- Pivot for a ratchet pawl that winds up a strong spring. One pin sits in a gear wheel 18 thick, another in a hand lever 19 thick; both bodies are tapped M10 right through.
- From the body's face outward it carries a spring sleeve 10 long, then the pawl, 9.53 thick as rolled and up to 0.75 over. Their bores are 16.1 and 16.
- The pawl must swing freely and can't be allowed to come off.
- A fixed sheet cover passes 24.6 from the body's face.
- The pawl pushes square to the pin: 1,500 N in normal use, 3,700 N if the motor stalls.
- Fitted with a spanner from the pawl's side.
- 2,000 a year.

A shouldered screw does pivot, retention and fastening in one piece, turned from 19.05 hexagon bar so that the head needs no milling.

The shank is 15.94 across and 20.43 long. Sleeve and pawl take 19.53 of that, which leaves 0.9, so even a pawl 0.75 over size stays free. The head is 3.5 thick. The whole stands 23.9 off the face and clears the cover by 0.7.

The end below the shoulder is 15 long, 3 of undercut and 12 of thread, and stays inside both bodies. An undercut of 7.7 lets the shoulder seat squarely, and that matters: the pawl's middle is 14.8 out, so a stall tips the pin with 55 N m. Over the shoulder's 8 mm radius that is 6.9 kN in the undercut, about 150 MPa. C45 carries it, provided the pin is tightened hard. The pawl's repeated pushes could still work so short a screw loose, so its thread also takes anaerobic thread lock. The finish is blackened.

The part in FreeCAD (millimetres):

```python
"""Pawl pin."""

import math
import FreeCAD as App
import Part
from FreeCAD import Vector

HEAVY = 9.53
BLOCK = 19.05
PLAY = 0.06  # running fit, off the shaft
ROLLED_PLAY = 0.9  # end play where plate is left as rolled, 0.25 under to 0.75 over its size
PITCHES = {3: 0.5, 4: 0.7, 5: 0.8, 6: 1, 8: 1.25, 10: 1.5, 12: 1.75, 16: 2, 20: 2.5}  # ISO 261, coarse
BAR = 16
COIL_L = 10


def section(points):
    """Half the section (radius, height) of a round piece."""
    corners = [Vector(r, 0, z) for r, z in points]
    return Part.Face(Part.makePolygon(corners + corners[:1]))


def relief(d):
    """DIN 76, short form: diameter and length."""
    return round(d - 1.55 * PITCHES[d], 1), 2 * PITCHES[d]


PAWL_PIN = (10, 15, BAR - PLAY, COIL_L + HEAVY + ROLLED_PLAY, BLOCK, 3.5)


def stud_blank(thread, deep, d, shank, flats, head):
    """A shouldered screw from hexagon bar; its shoulder seats on the body at z = 0."""
    neck, wide = relief(thread)
    lead = 0.7 * PITCHES[thread]
    bevel = 0.09 * flats
    rim = 1.16 * flats / 2
    top = shank + head
    profile = section([
        (0, -deep),
        (thread / 2 - lead, -deep),
        (thread / 2, -deep + lead),
        (thread / 2, -wide),
        (neck / 2, -wide),
        (neck / 2, 0),
        (d / 2, 0),
        (d / 2, shank),
        (rim, shank),
        (rim, top - bevel),
        (rim - bevel, top),
        (0, top),
    ])
    return profile.revolve(Vector(0, 0, 0), Vector(0, 0, 1), 360)


sizes = PAWL_PIN

corner = sizes[4] / 2 / math.cos(math.radians(30))
points = [Vector(corner * math.cos(math.radians(a)), corner * math.sin(math.radians(a)), -100) for a in range(0, 360, 60)]
hexagon = Part.Face(Part.makePolygon(points + points[:1])).extrude(Vector(0, 0, 200))

result = stud_blank(*sizes).common(hexagon)
Part.show(result)
```
